A push-in blank closes an empty server drive bay. This part is its body, front, grip and latch; a spring-metal shield snaps on behind the front. From the front face's centre, in mm: x rearward, y left, z up.

- Bay: 104.4 to 105 wide, z ±14, 100 deep. Side ledges, 4 high and 2.5 wide, start at x 15 (right) and 19.5 (left) and stop the blank.
- Lock opening, right wall: x 5.5 to 13.5, z -14 to -9.
- Shield: panel against x 15; flanges 23.4 apart, forward to x 3.5, with 3.3 x 2 openings from x 7.6 at y -23, 11.3 and 37.3, top and bottom. End fingers cross the side walls at z -6.5 to 9.5, back to x 24.5 (right) and 22.2 (left).
- Holds a 30 N pull; one-hand release under 15 N at the fingers; nothing ahead of x 0.
- Air: 0.5 to 1.5 l/s at 30 Pa.
- UL 94 V-0; 500,000 a year.

Body, grip and latch in one piece at this volume means injection moulding, in PC-ABS V0. The mould parts at z = 0. Slides form the front and the side windows, so walls lean 0.5° from the parting and 1° along the slides.

Two 2 mm side walls guide the blank, and a rear wall joins them, without floor or lid. The block behind the front is 23.4 mm high, to fill the shield's flanges, and cored to 1.3 mm ribs. Six barbs, 0.6 mm high, catch the flange openings.

The latch is a 1.3 mm leaf hung from the top, with a hook 1.8 mm proud at its foot. It rests unstressed in the lock opening. An arm carries a paddle, pinched against a fixed rib. The paddle stops at z = 1, because a push at 3.3, two thirds up the 20 mm leaf, would not move the hook. The arm's toe meets the rib after about 2.3 mm, enough to clear the hook.

Twenty-four slots, about 205 mm² at their narrowest, meter the air.

The part in CadQuery (millimetres):

```python
"""Frame."""

from math import radians, tan
import cadquery as cq

WIDTH, DEPTH, HEIGHT = 104, 88, 27  # the side walls run in the server maker's own LFF bay
WALL = 2
DRAFT, SLIDE_DRAFT = 0.5, 1
LEAN, SLIDE_LEAN = tan(radians(DRAFT)), tan(radians(SLIDE_DRAFT))
CORNER_R = 0.6
SIDE_Z = (-9.5, 13)
LEAD_IN, LEAD_IN_SIDE = 3, 1.2
SKIRT_X, SKIRT_Z = 19.5, -13  # under the far wall; it and the block's near foot stop against the ends of the bay's guides
WINDOW_Z, WINDOW_H, WINDOW_R = 1.5, 17.4, 1.2
WINDOW_END = {-1: 29.5, 1: 26}  # near and far side
WEB_X, WEB, GUSSET = 75, 1.6, 5
MARK_X, MARK_D, MARK_DEPTH = 82, 7, 0.2
MARK_Y = (-40, 9, 45)
BEZEL, BEZEL_R = 3, 0.5
BLOCK_X, BLOCK_H, BLOCK_CHAMFER = 15, 23.4, 0.8
WINDOW_FRONT = {-1: (BLOCK_X, WINDOW_R), 1: (BLOCK_X - WALL * SLIDE_LEAN, CORNER_R)}  # each window's front edge and its corners; the shield lies on the far one
FIELD_W, FIELD_H, FIELD_DEPTH = 100, 23, 0.8  # sunk field in the face
RIB, RIB_PITCH = 1.3, 13  # ribs and web behind the face
GRIP_Y = -23  # the rib that the thumb bears on
POCKET_X, MOUTH_R = 12.8, 1  # pockets for finger and thumb
THUMB_W, THUMB_H = 20, 21  # walled all round
FINGER_Y, FINGER_H = (-47.6, GRIP_Y - RIB), 18
THUMB_Y = GRIP_Y + (RIB + THUMB_W) / 2
RIB_Y = [GRIP_Y, *(GRIP_Y + RIB + THUMB_W + RIB_PITCH * i for i in range(4))]
VENT_W, VENT_H, VENT_PITCH = 1.5, 6.4, (3.8, 9.4)  # they pass about as much air as a drive does
VENT_Y = [y + RIB_PITCH / 2 for y in RIB_Y[1:]]
CATCH_X, CATCH_L, CATCH_W, CATCH_H = 8, 2.5, 1, 0.6  # barbs that hold the shield
CATCH_Y = RIB_Y[::2]
BAR_Y, BAR = -50.8, 1.8
LEAF = 1.3  # its thickness
LEAF_X = (4.2, 11.6)
ROOT_Z, ROOT_R = 10, 1
BRIDGE_Y = (-46, -39)
HOOK_X = (5.8, 12.2)  # under a pull its heel bears on the block
HOOK_Z = -12.9  # it dips as it swings, and stays within the bezel's height
HOOK_OUT, HOOK_IN, HOOK_LAND, HOOK_BACK = 1.8, 0.3, 0.6, -48.5  # the ramp runs from inside the guide face to outside it
HOOK_CORE = (3, 1.6, 1.8)  # hollow in its underside
ARM, ARM_R, SILL_Z = 2.2, 0.8, -FINGER_H / 2  # the arm's top is level with the mouth's sill, which carries the finger
PADDLE, PADDLE_Z = 2.2, 1  # it reaches past the middle of a fingertip
RIDGE_R, RIDGE_PITCH = 0.5, 2.5  # grip on the paddle
TOE = 1.5  # the arm runs on past the paddle, so that the stop on the grip rib lies at the hook's height
TRAVEL = 2.5
ARM_Z = SILL_Z - ARM
TOE_Y = GRIP_Y - RIB / 2 - TRAVEL
PADDLE_Y = TOE_Y - TOE
HINGE_Z = 8.5  # from here up the leaf thickens to its bar
INSIDE = WIDTH / 2 - WALL


def drafted(a, b, low, high, hollow=False):
    """Corners of a section from a to b, drafted up and down from the parting."""
    lean = -LEAN if hollow else LEAN
    return [(b - lean * abs(z), z) for z in (low, 0, high)] + [(a + lean * abs(z), z) for z in (high, 0, low)]


def span(u, v):
    """Corners of the rectangle over two ranges."""
    return [(u[0], v[0]), (u[1], v[0]), (u[1], v[1]), (u[0], v[1])]


def upright(a, b, low, high):
    """Corners of a section from a to b at its foot, drafted upward."""
    lean = LEAN * (high - low)
    return [(a, low), (b, low), (b - lean, high), (a + lean, high)]


def lead_in(side):
    """Corners of the wedge that is cut off the near (-1) or far (1) wall's rear end, seen along Z."""
    return [(DEPTH - LEAD_IN, side * WIDTH / 2), (DEPTH, side * WIDTH / 2), (DEPTH, side * (WIDTH / 2 - LEAD_IN_SIDE))][::-side]


def rounded(points, width, height, radius):
    """Sketch of a rounded rectangle about each point."""
    return cq.Sketch().push(points).rect(width, height).reset().vertices().fillet(radius)


def face_openings(depth):
    """The finger's mouth and the groups of air slots, to that depth, and the thumb's pocket."""
    mouth = rounded([(sum(FINGER_Y) / 2, 0)], FINGER_Y[1] - FINGER_Y[0], FINGER_H, MOUTH_R)
    vents = rounded(
        [(y + i * VENT_PITCH[0], j * VENT_PITCH[1] / 2) for y in VENT_Y for i in (-1, 0, 1) for j in (-1, 1)],
        VENT_W, VENT_H, CORNER_R,
    )
    thumb = rounded([(THUMB_Y, 0)], THUMB_W, THUMB_H, MOUTH_R)
    openings = cq.Workplane("YZ").placeSketch(mouth, vents).extrude(depth, taper=SLIDE_DRAFT)
    return openings.union(cq.Workplane("YZ").placeSketch(thumb).extrude(BLOCK_X - RIB, taper=SLIDE_DRAFT))


def window(side):
    """Opening for the end fingers in the near (-1) or far (1) wall."""
    front, front_r = WINDOW_FRONT[side]
    outline = (
        cq.Sketch()
        .push([((front + WINDOW_END[side]) / 2, WINDOW_Z)])
        .rect(WINDOW_END[side] - front, WINDOW_H)
        .reset().vertices("<X").fillet(front_r)
        .reset().vertices(">X").fillet(WINDOW_R)
    )
    return (
        cq.Workplane("XZ", origin=(0, side * WIDTH / 2, 0))
        .placeSketch(outline)
        .extrude(side * WALL, taper=SLIDE_DRAFT)
    )


def make_block():
    """Block behind the face, cored to ribs and a web behind the vents, with its barbs."""
    block = (
        cq.Workplane("XY")
        .polyline(span((FIELD_DEPTH, BLOCK_X), (BAR_Y, WIDTH / 2 - RIB / 2))).close()
        .extrude(BLOCK_H / 2, taper=DRAFT)
        .faces(">Z").edges(">X").chamfer(BLOCK_CHAMFER)
    )
    for a, b in zip(RIB_Y[1:], [*RIB_Y[2:], INSIDE + RIB / 4]):
        core = rounded([(BEZEL + BLOCK_X, (a + b) / 2)], 2 * BLOCK_X, b - a - RIB, CORNER_R)
        block = block.cut(
            cq.Workplane("XY", origin=(0, 0, BLOCK_H / 2))
            .placeSketch(core)
            .extrude((RIB - BLOCK_H) / 2, taper=DRAFT)
        )
    for y in CATCH_Y:
        block = block.union(
            cq.Workplane("XZ", origin=(CATCH_X, y, BLOCK_H / 2))
            .polyline([(0, 0), (CATCH_L, 0), (CATCH_L / 5, CATCH_H), (0, CATCH_H)]).close()
            .extrude(CATCH_W / 2, both=True)
        )
    return block.mirror("XY", union=True)


def on_leaf(z, thick=0):
    """A point on the leaf's drafted inner face, or that thickness outside it."""
    return (BAR_Y + BAR + LEAN * (SIDE_Z[1] - z) - thick, z)


def make_latch():
    """Leaf with its root bar, arm, paddle and hook."""
    top = SIDE_Z[1]
    arm = upright(BAR_Y + BAR, TOE_Y, ARM_Z, SILL_Z)
    paddle = upright(PADDLE_Y - PADDLE, PADDLE_Y, SILL_Z, PADDLE_Z)
    outline = [
        on_leaf(ARM_Z, LEAF), *arm[1:3], *paddle[1:], paddle[0], on_leaf(SILL_Z),
        on_leaf(top), on_leaf(top, BAR), on_leaf(ROOT_Z, BAR), on_leaf(HINGE_Z, LEAF),
    ]
    section = cq.Face.makeFromWires(cq.Wire.makePolygon([cq.Vector(0, y, z) for y, z in outline], close=True))
    corners = [v for v in section.Vertices() if abs(v.Z - SILL_Z) < 0.01 and v.Y < PADDLE_Y + 0.01]
    section = section.fillet2D(ARM_R, corners)
    latch = cq.Workplane(obj=cq.Solid.extrudeLinear(section, cq.Vector(BLOCK_X, 0, BLOCK_X * SLIDE_LEAN)))

    leaf = upright(*LEAF_X, ARM_Z, ROOT_Z)
    bar = span((BEZEL - 1, POCKET_X + 1), (ROOT_Z, top))
    face = (
        cq.Sketch()
        .polygon([*leaf[:3], *bar[1:], bar[0], leaf[3], leaf[0]])
        .vertices(cq.selectors.BoxSelector((LEAF_X[0], ROOT_Z - 0.1, -1), (LEAF_X[1], ROOT_Z + 0.1, 1)))
        .fillet(ROOT_R)
    )
    latch = latch.intersect(cq.Workplane("XZ").placeSketch(face).extrude(WIDTH))
    latch = latch.union(
        cq.Workplane("XY", origin=(sum(LEAF_X) / 2, PADDLE_Y - PADDLE, SILL_Z))
        .pushPoints([(i * RIDGE_PITCH, 0) for i in (-1, 0, 1)])
        .circle(RIDGE_R)
        .extrude(PADDLE_Z - SILL_Z - RIDGE_R, taper=SLIDE_DRAFT)
    )

    # Hook: square to the front, a ramp to the rear
    tip = -WIDTH / 2 - HOOK_OUT
    latch = latch.union(
        cq.Workplane("XY", origin=(0, 0, SIDE_Z[0]))
        .polyline([(HOOK_X[0], tip), (HOOK_X[0] + HOOK_LAND, tip), (HOOK_X[1], HOOK_IN - WIDTH / 2), (HOOK_X[1], HOOK_BACK), (HOOK_X[0], HOOK_BACK)]).close()
        .extrude(HOOK_Z - SIDE_Z[0], taper=DRAFT)
    )
    return latch.cut(
        cq.Workplane("XY", origin=(0, 0, HOOK_Z))
        .placeSketch(rounded([(sum(HOOK_X) / 2, BAR_Y + HOOK_IN)], *HOOK_CORE[:2], CORNER_R))
        .extrude(HOOK_CORE[2], taper=DRAFT)
    )


rear_z = (SIDE_Z[0] + LEAD_IN, SIDE_Z[1] - LEAD_IN)

# Side walls, with lead-ins at the rear
frame = (
    cq.Workplane("XZ")
    .polyline([(BEZEL, SIDE_Z[0]), (DEPTH - LEAD_IN, SIDE_Z[0]), *drafted(0, DEPTH, *rear_z)[:3], (DEPTH - LEAD_IN, SIDE_Z[1]), (BEZEL, SIDE_Z[1])]).close()
    .extrude(WIDTH / 2, both=True)
)
frame = frame.union(
    cq.Workplane("XZ", origin=(0, WIDTH / 2, 0))
    .polyline([(BEZEL, SKIRT_Z), *drafted(0, SKIRT_X, SKIRT_Z, 1)[:2], (BEZEL, 0)]).close()
    .extrude(2 * WALL)
)
frame = frame.cut(
    cq.Workplane("YZ")
    .polyline(drafted(-INSIDE, INSIDE, -HEIGHT / 2, HEIGHT / 2, hollow=True)).close()
    .extrude(DEPTH)
)

# Rear wall, and its web with gussets and the ejectors' marks
frame = frame.union(
    cq.Workplane("XZ")
    .polyline(drafted(DEPTH - WEB, DEPTH, *rear_z)).close()
    .extrude(WIDTH / 2, both=True)
)
edge = [(WEB_X, INSIDE - GUSSET), (WEB_X - GUSSET - 1, INSIDE + 1), (DEPTH - 1, INSIDE + 1)]
frame = frame.union(
    cq.Workplane("XY")
    .polyline([(x, -y) for x, y in edge] + edge[::-1]).close()
    .extrude(WEB / 2, both=True)
)
roots = cq.selectors.BoxSelector(
    (WEB_X + 1, -INSIDE - WALL / 2, rear_z[0] + 1),
    (DEPTH - WEB / 2, INSIDE + WALL / 2, rear_z[1] - 1),
)
gusset_corners = cq.selectors.BoxSelector(
    (WEB_X - 0.1, -INSIDE, 0.1 - WEB / 2),
    (WEB_X + 0.1, INSIDE, WEB / 2 - 0.1),
)
frame = frame.edges(roots + gusset_corners).fillet(CORNER_R)
frame = frame.cut(
    cq.Workplane("XY", origin=(0, 0, WEB / 2))
    .pushPoints([(MARK_X, y) for y in MARK_Y])
    .circle(MARK_D / 2)
    .extrude(-MARK_DEPTH)
)

# Sideways lead-ins
for side in (-1, 1):
    frame = frame.cut(cq.Workplane("XY").polyline(lead_in(side)).close().extrude(HEIGHT / 2, both=True))

# Block, with the latch's well cored from above and below
frame = frame.union(make_block())
for z in (SIDE_Z[1], -HEIGHT / 2):
    frame = frame.cut(
        cq.Workplane("XY", origin=(0, 0, z))
        .polyline(span((BEZEL, POCKET_X), (-WIDTH, GRIP_Y - RIB / 2))).close()
        .extrude(SIDE_Z[0] - z, taper=DRAFT)
    )

# Bezel, with its field, mouths and vents
frame = frame.union(
    cq.Workplane("YZ", origin=(BEZEL, 0, 0))
    .rect(WIDTH, HEIGHT)
    .extrude(-BEZEL, taper=SLIDE_DRAFT)
    .faces("<X").edges().fillet(BEZEL_R)
)
frame = frame.cut(
    cq.Workplane("YZ")
    .placeSketch(rounded([(0, 0)], FIELD_W, FIELD_H, MOUTH_R))
    .extrude(FIELD_DEPTH, taper=SLIDE_DRAFT)
)
frame = frame.cut(face_openings(LEAF_X[0]))

# Windows for the shield's end fingers
for side in WINDOW_END:
    frame = frame.cut(window(side))

# Latch, and the bridge over its arm
frame = frame.union(make_latch())
frame = frame.union(
    cq.Workplane("XZ", origin=(0, BRIDGE_Y[1], 0))
    .polyline([*((x, FINGER_H / 2 - SLIDE_LEAN * x) for x in (BEZEL, POCKET_X)), (POCKET_X, BLOCK_H / 2), (BEZEL, BLOCK_H / 2)]).close()
    .extrude(BRIDGE_Y[1] - BRIDGE_Y[0])
)

result = frame
```
